One lamination of the stator stack in an eight-pole servo motor. The stack is 44 mm long, and 440,000 sheets a year are needed at the thickness that 88 per stack gives.

Requirements, from the motor's axis:
- Housing bore 85.00 mm, aluminium, with a straight groove 4.4 wide out to radius 43.4. The stack is shrunk in and must stay keyed when heat loosens it.
- Rotor 49.0 mm across, with a running gap of 0.5 mm and a gap field of 0.8 T.
- 24 slots. Each takes 100 wires of 0.57 mm over the enamel, at no more than 60 % fill inside 0.25 mm insulation, which is folded from film. Wires are drawn in from the bore.
- Field reverses at up to 200 Hz; low iron loss, as there is no fan.
- The stack is joined by weld seams on its back, which must not stand proud.

With the field reversing at 200 Hz the iron must be thin and insulated: 0.5 mm M400-50A strip, coated on both faces. A progressive die suits the quantity.

The bore is 50 mm for the 0.5 mm gap. The teeth are 3.4 mm wide with parallel sides. One tooth pitch at the bore is 6.54 mm, so the tooth carries 0.8 × 6.54/3.4 = 1.5 T, short of hard saturation. Behind the slots 4.6 mm of back iron remains.

Each slot opens by 2 mm to the bore, enough to draw in the wire. Its root has 2.8 mm corners, so it is nearly round and film follows it in one fold.

The outside is 85.08 mm, which gives 0.08 mm of shrink. A nose 4 mm wide, reaching radius 43.15, runs in the housing's groove with play. Six notches of 1.2 mm radius hold the weld beads below the surface. They lie behind teeth, where the iron is deepest.

The model, in CadQuery:

```python
"""Stator sheet."""

from math import cos, radians, tan
import cadquery as cq

KEY_ANGLE, KEY_GROOVE_W, KEY_GROOVE_R = 225, 4.4, 43.4  # a groove from end to end, which guides and keys the stator
SHEET_T = 0.5
STATOR_D, STATOR_BORE = 85, 50
SHRINK_FIT = 0.08  # running heat takes most of it, so the stack is also bonded in and keyed
KEY_W, KEY_R = KEY_GROOVE_W - 0.4, KEY_GROOVE_R - 0.25  # a nose on every sheet
SLOTS = 24
SLOT_ANGLE = 360 / SLOTS
TOOTH_W, SLOT_MOUTH, TOOTH_TIP_R, SLOT_ROOT_R, SLOT_CORNER = 3.4, 2, 26, 37.9, 2.8  # a round root, so that the liner takes one fold
WELD_NOTCHES, WELD_NOTCH_R = 6, 1.2


def lean(length, angle):
    """How far a face that leans by angle moves over length."""
    return length * tan(radians(angle))


SLOT_ANGLES = [(k + 0.5) * SLOT_ANGLE for k in range(SLOTS)]


def slot_half(x, inset=0.0):
    """Half a slot's width at x, between teeth with parallel sides."""
    return lean(x, SLOT_ANGLE / 2) - (TOOTH_W / 2 + inset) / cos(radians(SLOT_ANGLE / 2))


def slot_corners():
    half = [(STATOR_BORE / 2 - 1, -SLOT_MOUTH / 2), (TOOTH_TIP_R, -SLOT_MOUTH / 2), (TOOTH_TIP_R, -slot_half(TOOTH_TIP_R)), (SLOT_ROOT_R, -slot_half(SLOT_ROOT_R))]
    return half + [(x, -y) for x, y in half[::-1]]


slot = (
    cq.Workplane("XY")
    .polyline(slot_corners())
    .close()
    .extrude(SHEET_T)
    .edges("|Z")
    .filter(lambda e: abs(e.Center().x - TOOTH_TIP_R) < 0.01)
    .fillet(0.25)
    .faces(">X")
    .edges("|Z")
    .fillet(SLOT_CORNER)
)

key = (
    cq.Workplane("XY")
    .box(2, KEY_W, SHEET_T, centered=(False, True, False))
    .edges("|Z")
    .fillet(0.25)
    .translate((KEY_R - 2, 0, 0))
    .rotate((0, 0, 0), (0, 0, 1), KEY_ANGLE)
)

sheet = (
    cq.Workplane("XY")
    .circle((STATOR_D + SHRINK_FIT) / 2)
    .circle(STATOR_BORE / 2)
    .extrude(SHEET_T)
)
for angle in SLOT_ANGLES:
    sheet = sheet.cut(slot.rotate((0, 0, 0), (0, 0, 1), angle))

weld_notches = (
    cq.Workplane("XY")
    .polarArray(STATOR_D / 2, 0, 360, WELD_NOTCHES)
    .circle(WELD_NOTCH_R)
    .extrude(SHEET_T)
)
sheet = sheet.cut(weld_notches)  # room for the weld beads

result = sheet.union(key)
```
